Design the carrier for two brake linings that turns with a robot joint's motor shaft, at up to 3,025 rpm. When the brake closes, armature and end plate squeeze the linings from both sides and the carrier must stop the shaft with 4.1 N m.

The linings are rings, 52 to 68 across and 1.0 thick, one on each face. The lined stack must be 5.0 thick, as it sets the brake's air gap. The shaft has a square, 35 across flats, with its corners turned to 39.6. The carrier must slide freely along it. On its way there it passes a round seat of 34, and the fitter can't see the square.

Three posts stand round it, their inner sides at 34.75 radius. Slack between carrier and shaft should stay under one and a half degrees. Low inertia helps the motor. 400 a year.

The stack height leaves 5.0 - 2 x 1.0 = 3.0 for the carrier. It is 7075-T6 plate: light, so the motor has little to accelerate, and strong enough for the edges of a narrow square. Both faces are skimmed before the outline is milled, because thickness counts toward the air gap. The linings are bonded on.

The hole is a square of 35.15, so the disc slides with 0.15 of play. That lets it turn about 0.5° either way. Each of the four driving edges takes 4.1 / (4 x 0.0093) = 110 N.

The hole's corners have a 4 mm radius, which an ordinary cutter leaves; the shaft's turned corners stay clear of them. Chamfers of 0.7 on both sides find the square from anywhere on the 34 seat, where the disc can sit about 0.6 off centre. At 68 across, it backs the linings fully and clears the posts by 0.75.

The model, in OpenSCAD:

```openscad
// Friction disc. The carrier of the two linings; its chamfers find the shaft's square from anywhere on the round seat of 34.

$fn = 192;

LINING_D = 68;
CARRIER_T = 3;
SQUARE_AF = 35;
SQUARE_PLAY = 0.15;
SQUARE_R = 4;
SQUARE_LEAD_IN = 0.7;

eps = 0.01;

// Square with rounded corners, whose corner radius goes from r1 to r2 over the height
module rounded_square(h, r1, r2) {
    c = (SQUARE_AF + SQUARE_PLAY) / 2 - SQUARE_R;
    hull()
        for (x = [-c, c], y = [-c, c])
            translate([x, y, 0])
                cylinder(h = h, r1 = r1, r2 = r2);
}

module lead_in() {
    translate([0, 0, -eps])
        rounded_square(SQUARE_LEAD_IN + eps, SQUARE_R + SQUARE_LEAD_IN + eps, SQUARE_R);
}

difference() {
    cylinder(h = CARRIER_T, d = LINING_D);

    translate([0, 0, -eps])
        rounded_square(CARRIER_T + 2 * eps, SQUARE_R, SQUARE_R);

    lead_in();
    translate([0, 0, CARRIER_T])
        mirror([0, 0, 1])
            lead_in();
}
```
